We need a small piece that ties an upright frame rib to the deck of a micro helicopter, so that the deck's motion sensors don't shift against the mast. Rib and deck are both 1 mm aluminium sheet and meet at a right angle.

Take the deck's top face and the rib's near face as datums. The rib has a 2.6 mm hole, 4 mm above the deck. The deck has a 2.4 mm hole, 2.75 mm out from the rib's face and 4.6 mm further inboard along the rib. Both holes can be reached from the far side of their sheet.

A hard landing puts up to 20 N on the joint, in any direction. There is one joint on the left and one on the right, the second being the mirror image of the first. That makes 200 pieces a year, used in dry rooms. Every gram counts.

Two sheets at a right angle need a block with two crossing screws. I print it in PA12: 200 a year don't pay for a mould, and nylon takes tapping screws directly.

The block is 5.5 mm thick, 10 mm long and 7 mm high. Both pilots are 1.7 mm, for 2.2 x 6.5 mm screws. After 1 mm of sheet, 5.5 mm of screw is left. That just fills the block's thickness from the rib, and stays inside its height from the deck.

The pilots lie 4.6 mm apart along the block, so the screws pass with 2.4 mm between them. The landing's 20 N acts beside the screws' axes. At worst it pulls up and inboard at the rib's screw, and tips the block about its inboard end, 2.7 mm from the deck's screw. That screw then takes 20 x √(7.3² + 4²) / 2.7 = 62 N. Its point, some 2 mm long, holds little, so 3.5 mm of thread shears about π x 1.7 x 3.5 = 19 mm² of nylon, at 3.3 MPa. Printed PA12 bears several times that.

The rib's pilot goes right through, so a screw can enter from either face and one piece serves both sides. The two short top edges have 1 mm chamfers.

The part in OpenSCAD (millimetres):

```openscad
// Rib foot. It stands on the deck at z = 0, with the origin in the middle of its base and +y outboard.
// The rib lies against the face at x = 2.75, or at x = -2.75 on the other side of the craft.

$fn = 96;

PILOT_D = 1.7;
RIB_FOOT = [5.5, 10, 7];
RIB_FOOT_SCREWS = 2.3;
RIB_FOOT_SCREW_H = 4;
CHAMFER = 1;
eps = 0.01;

module body() {
    y = RIB_FOOT[1] / 2;
    z = RIB_FOOT[2];
    rotate([90, 0, 90])
        linear_extrude(RIB_FOOT[0], center = true)
            polygon([
                [-y, 0], [y, 0],
                [y, z - CHAMFER], [y - CHAMFER, z],
                [-y + CHAMFER, z], [-y, z - CHAMFER]
            ]);
}

difference() {
    body();
    translate([0, -RIB_FOOT_SCREWS, -eps])
        cylinder(d = PILOT_D, h = RIB_FOOT[2] + 2 * eps);
    translate([0, RIB_FOOT_SCREWS, RIB_FOOT_SCREW_H])
        rotate([0, 90, 0])
            cylinder(d = PILOT_D, h = RIB_FOOT[0] + 2 * eps, center = true);
}
```
